- Closes the electronics end of a small servo joint and draws heat from its power transistors.
- Datum: the housing's rear face, level with the board's top. Axis at the centre, sockets toward −y.
- Housing: 53 mm outside with a flat at y −25; 43 mm bore with a 0.3 mm chamfer; four M2 cap screws on 49 mm at 45°.
- Board: 40.8 mm round, 1 mm thick, with a tongue 13.6 mm wide out to y −25.
- A customer's bracket lies on the cover; its six M3 screws, on 48 mm from 0°, pass through into the housing.
- Six transistors, 0.8 mm high, at x −16.2 and −9.8, y −6 to 2. Their 1.5 mm pads want a fifth of squeeze.
- Address switch: 5.4 × 6.35 mm, 2.4 mm high, at y 8, set from outside.
- Serial socket: 7.2 × 4.2 × 1.9 mm at (−1.7, −22.7), open to the side. Lamp: 0.5 mm high at (5, −23.8), seen from the side.
- Flat cable loop: 1.6 mm high, y 12 to 25.
- 3,000 a year, dry rooms.

The pads set the inside height. Transistors 0.8 mm high under a roof at 2.0 mm leave 1.2 mm, which squeezes a 1.5 mm pad by a fifth. The roof itself is 1 mm thick, so the cover stands 3 mm above the housing.

It is 6061-T6, which spreads the heat into the bracket, turned from bar, milled and anodised black.

- A 42.96 mm pilot centres it in the housing's bore. Of its 0.7 mm length the bore's chamfer takes 0.3 mm, so its own chamfer is only 0.1 mm, which leaves 0.3 mm to guide. A chamfer as large as the bore's would leave 0.1 mm, and the pilot would hardly centre anything.
- The M2 heads sink into recesses 2.1 mm deep, so the bracket lies flat. A head may be the full 2.00 mm high, and in a 2 mm recess cut slightly shallow it would lift the bracket. The depth's tolerance is ±0.1 mm, so it is never less than 2.0 mm. The recesses run out through the rim, because the screw circle is so close to it.
- Six 3.2 mm holes let the bracket's M3 screws through to the housing.
- The switch shows in a 5.7 × 7 mm window.
- On the socket side the notch is stepped. It is 2.2 mm high and 11.4 mm wide over the serial socket; a step 1 mm high beside it clears the lamp's outer end, which reaches 0.1 mm past that width. The lowest step, 0.6 mm high and 14.4 mm wide, clears the board's tongue and cuts through the pilot to let it pass.

CAD program (build123d, mm):

```python
"""Rear cover. Lid over the board and heat sink of its MOSFETs.

Heights count from the joint's output flange face, 39 mm below the housing's rear face.
"""

import math
from build123d import *

BODY_D = 53
LENGTH = 42
COVER_Z = 39                    # main housing to cover
FLAT_Y = 25                     # flat on the socket side
COVER_CHAMFER = 0.5
SEAM_CHAMFER = 0.15
PILOT_CHAMFER = 0.1             # small, as the bore's own 0.3 already shortens the fit
SLIP = 0.04                     # play of the pilot in the housing's bore, taken off the pilot
MOUNT_HOLES, MOUNT_PCD, MOUNT_CLEAR_D = 6, 48, 3.2
COVER_SCREWS, COVER_SCREW_PCD, COVER_SCREW_ANGLE = 4, 49, 45
RECESS_W, RECESS_DEPTH, RECESS_FLARE = 4.2, 2.1, 0.4        # depth within 0.1: an M2 head may be 2.00 high
M2_CLEAR_D = 2.2
WINDOW_W, WINDOW_L, WINDOW_R, SWITCH_Y = 5.7, 7, 0.6, 8
TONGUE_NOTCH_W = 14.4
TONGUE_ROOF_Z = 39.6
PORT_NOTCH_W, PORT_ROOF_Z = 11.4, 41.2
LAMP_NOTCH_X, LAMP_NOTCH_W, LAMP_NOTCH_Y, LAMP_ROOF_Z = 4.8, 4, 20, 40
NOTCH_END_Y, NOTCH_R = 18, 1.6          # inner end of the notches
BAY_D = 43
CABLE_WAY_Y, CABLE_WAY_W, CABLE_WAY_D = 22.4, 9, 5
COVER_PILOT_Z, COVER_POCKET_D, COVER_ROOF_Z = 38.3, 41.4, 41


def polar(radius, degrees):
    return radius * math.cos(math.radians(degrees)), radius * math.sin(math.radians(degrees))


def circle_of(diameter, count, start=0):
    return [polar(diameter / 2, start + 360 * k / count) for k in range(count)]


MOUNT_POINTS = circle_of(MOUNT_PCD, MOUNT_HOLES)
COVER_SCREW_POINTS = circle_of(COVER_SCREW_PCD, COVER_SCREWS, COVER_SCREW_ANGLE)
RECESS_CORNER_X = math.sqrt(BODY_D ** 2 - RECESS_W ** 2) / 2


def section(*corners):
    """Half the section of a round piece, from corners (diameter, z) or (diameter, z, chamfer)."""
    points = [Vector(c[0] / 2, c[1]) for c in corners]
    outline = []
    for k, corner in enumerate(corners):
        if len(corner) == 2:
            outline.append(points[k])
        else:
            outline += [points[k] + (points[n % len(points)] - points[k]).normalized() * corner[2] for n in (k - 1, k + 1)]
    with BuildSketch(Plane.XZ) as half:
        with BuildLine():
            Polyline(*outline, close=True)
        make_face()
    return half.sketch


def notch(width, end_y, radius):
    """A notch that comes in from the socket side and ends end_y from the axis."""
    with BuildSketch() as outline:
        with Locations((0, -end_y - BODY_D / 4)):
            RectangleRounded(width, BODY_D / 2, radius)
    return outline.sketch


def cable_way():
    with BuildSketch() as way:
        with Locations((0, CABLE_WAY_Y)):
            SlotOverall(CABLE_WAY_W, CABLE_WAY_D)
    return way.sketch


with BuildPart() as cover:
    revolve(section(
        (0, COVER_ROOF_Z), (COVER_POCKET_D, COVER_ROOF_Z), (COVER_POCKET_D, COVER_PILOT_Z),
        (BAY_D - SLIP, COVER_PILOT_Z, PILOT_CHAMFER), (BAY_D - SLIP, COVER_Z), (BODY_D, COVER_Z, SEAM_CHAMFER),
        (BODY_D, LENGTH), (0, LENGTH)), Axis.Z)
    split(bisect_by=Plane.XZ.offset(FLAT_Y), keep=Keep.BOTTOM)
    chamfer(cover.faces().sort_by(Axis.Z)[-1].edges(), COVER_CHAMFER)
    # notches over the tongue, the serial socket, the lamp and the flat cable
    extrude(Plane.XY.offset(TONGUE_ROOF_Z) * notch(TONGUE_NOTCH_W, NOTCH_END_Y, NOTCH_R), -LENGTH, mode=Mode.SUBTRACT)
    extrude(Plane.XY.offset(PORT_ROOF_Z) * notch(PORT_NOTCH_W, NOTCH_END_Y, NOTCH_R), -LENGTH, mode=Mode.SUBTRACT)
    extrude(Pos(LAMP_NOTCH_X, 0, LAMP_ROOF_Z) * notch(LAMP_NOTCH_W, LAMP_NOTCH_Y, NOTCH_R), -LENGTH, mode=Mode.SUBTRACT)
    with BuildSketch(Plane.XY.offset(COVER_ROOF_Z)):
        add(cable_way())
        with Locations((0, CABLE_WAY_Y)):
            Rectangle(CABLE_WAY_W, CABLE_WAY_D, align=(Align.CENTER, Align.MAX))
    extrude(amount=-LENGTH, mode=Mode.SUBTRACT)
    # switch window, screw recesses with their flared mouths, and holes
    with BuildSketch(Plane.XY.offset(LENGTH)):
        with Locations((0, SWITCH_Y)):
            RectangleRounded(WINDOW_W, WINDOW_L, WINDOW_R)
        with PolarLocations((COVER_SCREW_PCD + RECESS_W) / 2, COVER_SCREWS, COVER_SCREW_ANGLE):
            SlotCenterToCenter(RECESS_W, RECESS_W)
        with PolarLocations(RECESS_CORNER_X + RECESS_W / 2, COVER_SCREWS, COVER_SCREW_ANGLE):
            RegularPolygon(RECESS_W + RECESS_FLARE, 4)
    extrude(amount=-RECESS_DEPTH, mode=Mode.SUBTRACT)
    with Locations(*[(x, y, LENGTH) for x, y in MOUNT_POINTS]):
        Hole(MOUNT_CLEAR_D / 2)
    with Locations(*[(x, y, LENGTH) for x, y in COVER_SCREW_POINTS]):
        Hole(M2_CLEAR_D / 2)

result = cover.part
```
